Needed: the forearm of a heavy robot, 300 a year. Positions are mm ahead of the elbow housing's front face.

- Rear: bore of 204 in the housing, twelve M10 on a 228 circle, 6 mm dowel on the same circle.
- Front, at 605: a reducer with a 182 spigot 16 long, a 174 body reaching 30 in, a 224 flange and twelve M10 on a 202 circle.
- A 55 mm shaft turns at 1,550 rpm through the middle, with 68 mm sleeves for the seals from 18 to 85 and from 555 forward. Its rear bearing, 110 by 20, sits from −10 to 10 and is held endways here.
- Oil behind and grease in front must not mix. Shaft seals of 68 × 85 × 10 sit at 19 to 29 and 557 to 567, and a leak must show.
- Load: 185 kg centred at 1,510 and 87 kg at 800, doubled in a stop.
- Its own weight loads two joints behind it.

Weight here costs torque at two joints, so I choose A356 in the T6 state, sand cast round a core.

The waist, 300 mm ahead of the housing's face, is 114 across with a bore of 80. There the load gives (185 × 1.21 + 87 × 0.5) × 9.81 × 2 = 5,250 N m. On 110,000 mm³ that is 48 MPa, well under the alloy's yield. The bore clears the shaft by 12.5 all round.

The body swells to 224 in front to take the reducer. At the rear it opens into a flange 20 thick, with a 12 mm rib on either side that runs down toward the waist.

Each seal sits in a cast wall of its own, so the hollow between them stays dry. A 5 mm weep hole at the low front end lets out what passes a seal. Oil from the rear seal all gets there only when the forearm dips by more than 10°: held level, the wider rear end keeps back up to 90 ml, so dip the forearm before looking for a leak. Three M6 threads take screws with washers that hold the bearing's outer ring. The dowel's hole is a slot, because the spigot already centres the joint.

CAD program (FreeCAD, mm):

```python
"""Forearm. Its axis is x, forward, and z is up; the elbow housing's front face is at x = 300, so x is the brief's position plus 300."""

import FreeCAD as App
import Part
from FreeCAD import Vector
import math

X, Y, Z = Vector(1, 0, 0), Vector(0, 1, 0), Vector(0, 0, 1)


def polar(radius, angle):
    return radius * math.cos(math.radians(angle)), radius * math.sin(math.radians(angle))


def ring(x, way, count, circle, first=0):
    """The places of a ring of screws in the face at x that looks along way, 1 or -1: how many, on which circle, and the angle of the first."""
    places = [polar(circle / 2, first + 360 * k / count) for k in range(count)]
    return [Vector(x, y, way * z) for y, z in places]


PITCH = {6: 1, 10: 1.5}
CLEARANCE = {6: 6.6, 10: 11}
TAP_DRILL = {6: 5, 10: 8.5}


def drill(points, way, diameter, depth):
    """Holes that enter a face against its normal, way."""
    return [Part.makeCylinder(diameter / 2, depth + 4, p - way * depth, way) for p in points]


def tapped(points, way, thread, depth):
    return drill(points, way, TAP_DRILL[thread], depth + 3 * PITCH[thread]) + drill(points, way, thread, depth)


def plain(points, way, thread, depth):
    return drill(points, way, CLEARANCE[thread], depth)


def greased(points, way, wall):
    """Fill and drain holes for DIN 906 M8 x 1 plugs."""
    return drill(points, way, 7, wall) + drill(points, way, 8, min(wall, 11))


def dowel_slot(x, y, size):
    """The slot that the clocking dowel enters. It points at the pilot, so that the pilot alone centres the joint and the dowel only clocks it."""
    r = (size + DOWEL_PLAY) / 2
    low, high = y - DOWEL_STRETCH / 2, y + DOWEL_STRETCH / 2
    edges = [
        Part.LineSegment(Vector(x, low, -r), Vector(x, high, -r)),
        Part.Arc(Vector(x, high, -r), Vector(x, high + r, 0), Vector(x, high, r)),
        Part.LineSegment(Vector(x, high, r), Vector(x, low, r)),
        Part.Arc(Vector(x, low, r), Vector(x, low - r, 0), Vector(x, low, -r)),
    ]
    return [Part.Face(Part.Wire([e.toShape() for e in edges])).extrude(X * (size + 1))]


def zero_hole(point, way):
    """A 6 H7 gauge hole. Each joint has one in either link; a gauge with two pins enters both only at the axis's zero."""
    return drill([point], way, 6, 8)


FOREARM_Z = 250
LEAD_IN = 1
SLIP = 0.04  # a spigot's play, taken off the spigot
SNUG = 0.01
DOWEL_PLAY, DOWEL_STRETCH = 0.02, 2  # a clocking dowel's room across its slot and along it
REDUCER_FLANGE, REDUCER_SPIGOT = 224, 182
CASE_SCREWS = (12, 202, 15)  # count, circle and first angle
BEARING = {"6014": (70, 110, 20)}
HUB_SEAT = (BEARING["6014"][1] - SNUG, BEARING["6014"][2])
FOREARM_SEAL = (68, 85, 10)
ELBOW_FRONT = 300
GEAR_CASE_RADIUS = 127
FOREARM_SPIGOT, FOREARM_SCREWS, FOREARM_FLANGE = 204, (12, 228, 15), 20
FOREARM_END = 905
FOREARM = [(86, 345, 40), (61, 470, 400), (57, 600), (59, 755, 70), (104, 815, 50), (112, 860, 60)]
FOREARM_ROOM = [(50, 280), (50, 319), (39, 319), (39, 334), (63, 353, -8), (43, 470), (40, 600), (41, 762, -20), (89, 828, -10), (89, 850, -6), (39, 850), (39, 867), (89, 867), (89, 915)]
FOREARM_SEALS_X = (329, 857)  # floors of the seals that close the elbow's gear room and the roll reducer's
FOREARM_BOSS = (560, 332)
FOREARM_RIB, RIB_THICKNESS = [(314, 100), (324, 100), (500, 54)], 12  # one on either side
WEEP_HOLE = (5, 840)  # diameter and place: oil that passes a seal shows at the foot of the dry hollow


def corner(before, point, after):
    """The directions from a corner to its neighbours and midway between them, and half its angle."""
    a, b = (before - point).normalize(), (after - point).normalize()
    return a, b, (a + b).normalize(), a.getAngle(b) / 2


def outline(points):
    """A face through points (radius, x); a third number rounds that corner, or bevels it if negative. The first and last corners stay sharp."""
    places = [Vector(p[1], p[0], 0) for p in points]
    edges, last = [], places[0]
    for k in range(1, len(points)):
        place = places[k]
        if len(points[k]) == 2:
            edges.append(Part.LineSegment(last, place).toShape())
            last = place
            continue
        size = points[k][2]
        a, b, inward, half = corner(places[k - 1], place, places[k + 1])
        reach = size / math.tan(half) if size > 0 else -size
        start, end = place + a * reach, place + b * reach
        edges.append(Part.LineSegment(last, start).toShape())
        if size > 0:
            middle = place + inward * (size / math.sin(half) - size)
            edges.append(Part.Arc(start, middle, end).toShape())
        else:
            edges.append(Part.LineSegment(start, end).toShape())
        last = end
    edges.append(Part.LineSegment(last, places[0]).toShape())
    return Part.Face(Part.Wire(edges))


def spin(points):
    """Revolves points (radius, x) about the x axis."""
    solid = outline(points).revolve(Vector(0, 0, 0), X, 360)
    if solid.Volume < 0:
        solid.reverse()
    return solid


def boss(top, diameter, height):
    """A cast boss with draft."""
    return Part.makeCone(diameter / 2 + height / 25, diameter / 2, height, top - Z * height)


def seat(x, way, diameter, depth):
    """A bored seat with a lead-in, in the face at x that looks along way, 1 or -1."""
    r = diameter / 2
    points = [(0, 6), (r + LEAD_IN + 6, 6), (r, -LEAD_IN), (r, -depth), (0, -depth)]
    return spin([(radius, x + way * height) for radius, height in points])


def polygon(points):
    return Part.Face(Part.makePolygon(points + points[:1]))


def ribs(points, height, taper):
    """A plate that reaches down from the plane z = 0 and tapers towards its lower face."""
    top = [Vector(x, y, 0) for x, y in points] + [Vector(x, -y, 0) for x, y in points[::-1]]
    inset = height * math.tan(math.radians(taper))
    bottom = []
    for k, point in enumerate(top):
        a, b, inward, half = corner(top[k - 1], point, top[(k + 1) % len(top)])
        bottom.append(point + inward * (inset / math.sin(half)) - Z * height)
    faces = [polygon(top), polygon(bottom)]
    for k in range(len(top)):
        faces.append(polygon([top[k - 1], top[k], bottom[k], bottom[k - 1]]))
    solid = Part.makeSolid(Part.Shell(faces))
    if solid.Volume < 0:
        solid.reverse()
    return solid


FOREARM_REAR = ELBOW_FRONT - 10
BOSS_TOP = Vector(FOREARM_BOSS[0], 0, FOREARM_BOSS[1] - FOREARM_Z)
FOREARM_HOLES = {
    "flange": plain(ring(ELBOW_FRONT, -1, *FOREARM_SCREWS), -X, 10, FOREARM_FLANGE),
    "retainer": tapped(ring(FOREARM_REAR, -1, 3, BEARING["6014"][1] + 16, 90), -X, 6, 16),  # three washers overlap the bearing's outer ring
    "case": tapped(ring(FOREARM_END, 1, *CASE_SCREWS), X, 10, 22),
    "boss": tapped([BOSS_TOP], Z, 10, 16),
    "dowel": dowel_slot(ELBOW_FRONT, FOREARM_SCREWS[1] / 2, 6),
    "zero 4": zero_hole(Vector(FOREARM_END - 12, 0, REDUCER_FLANGE / 2), Z),
    "weep": drill([Vector(WEEP_HOLE[1], 0, -REDUCER_FLANGE / 2)], -Z, WEEP_HOLE[0], 26),
}
for name, angle in (("fill", 30), ("drain", 210)):
    FOREARM_HOLES[name] = greased([Vector(871, *polar(REDUCER_FLANGE / 2, angle))], Vector(0, *polar(1, angle)), 24)

spigot, front = (FOREARM_SPIGOT - SLIP) / 2, ELBOW_FRONT + FOREARM_FLANGE
lead = [(spigot - LEAD_IN, FOREARM_REAR), (spigot, FOREARM_REAR + LEAD_IN)]
flange = [(spigot, ELBOW_FRONT), (GEAR_CASE_RADIUS - 2, ELBOW_FRONT), (GEAR_CASE_RADIUS - 2, front), (102, front), (102, front - 2), (94, front - 2)]

forearm = spin([(0, FOREARM_REAR), *lead, *flange, *FOREARM, (REDUCER_FLANGE / 2, FOREARM_END), (0, FOREARM_END)])
forearm = forearm.fuse(boss(BOSS_TOP, 30, 36))
forearm = forearm.fuse(ribs(FOREARM_RIB, RIB_THICKNESS / 2, 5)).removeSplitter()
forearm = forearm.cut(spin([(0, FOREARM_ROOM[0][1]), *FOREARM_ROOM, (0, FOREARM_ROOM[-1][1])]))
forearm = forearm.cut(seat(FOREARM_REAR, -1, *HUB_SEAT))
forearm = forearm.cut(seat(FOREARM_END, 1, REDUCER_SPIGOT, 18))
for way, x in zip((-1, 1), FOREARM_SEALS_X):
    forearm = forearm.cut(seat(x + way * FOREARM_SEAL[2], way, *FOREARM_SEAL[1:]))
for holes in FOREARM_HOLES.values():
    for hole in holes:
        forearm = forearm.cut(hole)

result = forearm.removeSplitter()
Part.show(result)
```
